Please close the top of a spring-return air actuator for a small vacuum valve. Two a machine, 80 a year.

Datum is the housing's top face: 62 mm square, with a 54 mm bore and four 4.5 mm holes on a 50 mm square. The return spring is 44 mm outside, of 5 mm wire, and needs its upper seat at +10 mm. It presses with 360 N when the valve is shut and 790 N when open, and is 10 mm longer when free. The piston's rim, from 45 to 53.9 mm diameter, must be stopped at 0.

Through two opposite holes, M4 × 60 screws from above fix everything to the valve, with their heads seated at +4 mm. Through the other two, M4 screws from below end at +12 mm. With the actuator off the valve, the spring must stay captive and be let out safely. The spring's room must breathe.

The spring decides the safety feature. It is pressed by 10 mm at rest, so I make the cap 12 mm thick and tap two opposite corners right through. The screws from below still hold when the spring has gone slack, and can draw the cap down or let it up.

The other two corners are bored for the fixing screws, with heads sunk 8 mm.

A 45 mm pocket, 10 mm deep, takes the spring's end. The face round it stops the piston's rim. Above the pocket 2 mm of metal remains. The spring bears about 3 mm inside the pocket's wall, so 790 N bends that roof to roughly 25 MPa, far below the yield of 6061-T6. A 2 mm hole vents the spring's room.

The cap is sawn from square bar to match the housing's 62 mm, then faced, bored, drilled and anodised.

CAD program (build123d, mm):

```python
"""Actuator cap. Its two threads are longer than the spring's preload, so the retaining screws draw it down and let it up."""

from types import SimpleNamespace as Sizes
from build123d import *

CLEAR = {3: 3.4, 4: 4.5, 5: 5.5, 6: 6.6, 8: 9, 10: 11}
COUNTERBORE = {4: 7.5, 6: 11}
KF40 = Sizes(d=55, recess=41.2, tube=42, bore=38, leg=65, oring=42)
LINE_VALVE = Sizes(kf=KF40, barrel=60, bore=56, seat=-26, top=32, square=62, holes=50, disc=50.5, disc_ring=38, plug_ring=51, plug=18, stroke=12, plate=9, neck=32, bonnet=62, thread=10, pitch=1.5, knob=60, knob_z=66, knob_h=28)
ACTUATOR_TOP = 82
ACTUATOR_CAP_T = 12
UNDER_HEAD = 4
SQUARE_R = 3
CAP_VENT = 2
PISTON_Z = 45
PISTON_FLOOR = 3
SPRING_POCKET = 45
SPRING_L = 44
Z = Vector(0, 0, 1)
CUT = Mode.SUBTRACT


def corners(w, h=None, about=(0, 0)):
    return [(about[0] + u * w / 2, about[1] + v * (h or w) / 2) for u in (-1, 1) for v in (-1, 1)]


def circles(points, d, plane=Plane.XY):
    with BuildSketch(plane) as sketch:
        with Locations(*points):
            Circle(d / 2)
    return sketch.sketch


def rectangles(points, w, h, radius=0, plane=Plane.XY):
    with BuildSketch(plane) as sketch:
        with Locations(*points):
            RectangleRounded(w, h, radius) if radius else Rectangle(w, h)
    return sketch.sketch


def rectangle(w, h, radius=0, plane=Plane.XY):
    return rectangles([(0, 0)], w, h, radius, plane)


def pierce(sketch, reach=4):
    """Cuts a sketch out, so far to either side of its plane."""
    extrude(sketch, amount=reach, both=True, mode=CUT)


def rod(at, way, d, length, mode=Mode.ADD):
    with Locations(Plane(origin=at, z_dir=way)):
        Cylinder(d / 2, length, align=(Align.CENTER, Align.CENTER, Align.MIN), mode=mode)


def actuator_screws():
    """Two corners fix the actuator to the valve."""
    return corners(LINE_VALVE.holes)[::3]


def retaining_screws():
    """The other two hold the cap from beneath, where they can't be reached while the actuator is on the valve."""
    return corners(LINE_VALVE.holes)[1:3]


v = LINE_VALVE
with BuildPart() as cap:
    extrude(rectangle(v.square, v.square, SQUARE_R), amount=ACTUATOR_CAP_T)
    rod((0, 0, 0), Z, SPRING_POCKET, PISTON_Z + PISTON_FLOOR + SPRING_L - ACTUATOR_TOP, CUT)
    rod((0, 0, 0), Z, CAP_VENT, ACTUATOR_CAP_T, CUT)  # vents the spring's room
    with Locations(*[(x, y, ACTUATOR_CAP_T) for x, y in actuator_screws()]):
        CounterBoreHole(CLEAR[4] / 2, COUNTERBORE[4] / 2, ACTUATOR_CAP_T - UNDER_HEAD)
    pierce(circles(retaining_screws(), 4), ACTUATOR_CAP_T)

result = cap.part
```
